A 3 kg cargo box hangs under a drone on two parallel members, of which this is one. Measured from its middle, it passes through rubber bushes for a 12 mm round in two hangers from the body at ±140 mm, and in two brackets on the box at ±128 mm. The hangers are 8 mm thick, so their outer faces are at ±144. The member slides in from the rear, and must not work its way out under vibration. The box should come off by drawing both members. A hard landing puts about 310 N on each bracket. Outdoor use; 200 a year.

The bushes fit a 12 mm round, and a bracket sits only 12 mm from its hanger. The landing load therefore bends the rail with just 310 N × 12 mm = 3.7 N m. A tube with a 1 mm wall has a section modulus of 88 mm³ and sees 42 MPa, far below what 6061-T6 bears. A solid bar would weigh more than three times as much for no gain.

It is sawn to 310 mm and drilled. A 3.1 mm hole through both walls, 150 mm to each side of the middle, takes an M3 cross bolt just outside each hanger. The head's edge is then about 3 mm from the hanger's face. Taking out one bolt lets the rail slide out. There is 5 mm of tube beyond each hole's centre.

The part in CadQuery (millimetres):

```python
"""Rail. It runs along x from one end at x = 0; its middle, from which the brief measures, lies at x = 155."""

import cadquery as cq

BOLT_FIT = {3: 3.1, 4: 4.1}  # for bolts and rivets in tubes
RAIL_D = 12
RAIL_WALL = 1
RAIL_L = 310
RAIL_BOLT_Y = 150
RAIL_BOLTS = (RAIL_L / 2 - RAIL_BOLT_Y, RAIL_L / 2 + RAIL_BOLT_Y)

tube = cq.Workplane("YZ").circle(RAIL_D / 2).circle(RAIL_D / 2 - RAIL_WALL).extrude(RAIL_L)
bolts = (
    cq.Workplane("XY")
    .pushPoints([(x, 0) for x in RAIL_BOLTS])
    .circle(BOLT_FIT[3] / 2)
    .extrude(RAIL_D, both=True)
)

result = tube.cut(bolts)
```
